Behind the show face of a shallow drawer, an inner wall joins the box's two sides and passes the pull into them. The sides are 51 mm high and 408 mm apart. Each has an upright groove, 6 mm deep and 6.2 mm wide, that starts level with this wall's inner face. A 6 mm floor must be held along the wall, its underside 6 mm above the lower edge, and it runs on into the sides. Heights are from that edge. Two 4 mm screws for the show face pass through at height 25.5, 149 mm either side of centre. Two more, for the pull, pass at height 40, 16 mm either side. All have 12 mm washers, and the show face must be adjustable by 0.7 mm in any direction. The wall sees a 30 N pull and its share of a 100 N load. Output is 600 a year.

Plywood suits a thin wall with grooves and tongues, because its crossed plies resist splitting. This one is 12 mm thick and 51 mm high, routed from sheet.

A tongue at each end, 6 mm thick and 5.8 mm long, fits the sides' grooves with 0.2 mm to spare in length and in thickness. The shoulders therefore close first and set the width of the box. Over the tongues the wall measures 419.6 mm.

The floor's groove is 6.2 mm high and 6 mm deep, half the thickness, and starts 6 mm above the lower edge. It runs out through the tongues, so that the floor can carry on into the sides.

All four screw holes are 5.5 mm in diameter. Round 4 mm screws, that gives 0.75 mm of adjustment each way, and the washers cover the holes. The upper washers stay 5 mm below the rim.

The part in FreeCAD (millimetres):

```python
"""Upper box front. Its oversize holes let the show front be set to even gaps.

It is drawn about its mid-height, 25.5 mm above the lower edge, with its inner face at y = 0.
"""

import FreeCAD as App
import Part
from FreeCAD import Vector

HEIGHT = 787
LEFT = -1
RIGHT = 1
HANDS = (LEFT, RIGHT)
FIT = 0.2
PANEL = 19
BAY_W = 458
UNDER_TOP = HEIGHT - PANEL


class Screw:
    def __init__(self, d, length, head, clearance, pilot):
        self.d, self.length, self.head = d, length, head
        self.clearance, self.pilot = clearance, pilot


FRONT_SCREW = Screw(4, 25, 8, 5.5, 2.8)
GAP = 2.5
SHALLOW_H = 86.5
BOX_T = 12
BOX_DROP, UPPER_DROP = 14, 24  # from the show face's top edge down to the box's rim; this drawer takes the second
FLOOR_T, FLOOR_UP, GROOVE, TONGUE = 6, 6, 6, 6
FRONT_SCREW_IN = 80  # from the side of the opening
SLIDE_T = 13
PULL_DROP = 35
POST_XS = (-16, 16)


class Drawer:
    """One size of drawer: its opening's width, its front's top edge and height, and the depth inside."""

    def __init__(self, opening, top, front_h, inside_h, drop=BOX_DROP):
        self.opening, self.top, self.front_h = opening, top, front_h
        self.inside_w = opening - 2 * (SLIDE_T + BOX_T)
        self.box_h = FLOOR_UP + FLOOR_T + inside_h
        self.box_z = top - drop - self.box_h / 2
        self.floor_z = FLOOR_UP - self.box_h / 2
        self.pull_z = top - PULL_DROP
        self.screw_xs = [hand * (opening / 2 - FRONT_SCREW_IN) for hand in HANDS]


UPPER = Drawer(BAY_W, UNDER_TOP - GAP, SHALLOW_H, 39, UPPER_DROP)


def groove_for_floor(drawer):
    return Part.makeBox(
        drawer.opening, 2 * GROOVE, FLOOR_T + FIT, Vector(-drawer.opening / 2, -GROOVE, drawer.floor_z)
    )


def make_box_back(drawer):
    tongue_w = drawer.inside_w + 2 * (GROOVE - FIT)
    tongue = Part.makeBox(tongue_w, TONGUE, drawer.box_h, Vector(-tongue_w / 2, 0, -drawer.box_h / 2))
    board = Part.makeBox(
        drawer.inside_w, BOX_T, drawer.box_h, Vector(-drawer.inside_w / 2, 0, -drawer.box_h / 2)
    )
    return board.fuse(tongue).cut(groove_for_floor(drawer)).removeSplitter()


drawer = UPPER

blank = make_box_back(drawer)
screw_points = [(x, 0) for x in drawer.screw_xs]
post_points = [(x, drawer.pull_z - drawer.box_z) for x in POST_XS]

holes = [
    Part.makeCylinder(FRONT_SCREW.clearance / 2, BOX_T, Vector(x, 0, z), Vector(0, 1, 0))
    for x, z in screw_points + post_points
]

result = blank.cut(holes)
Part.show(result)
```
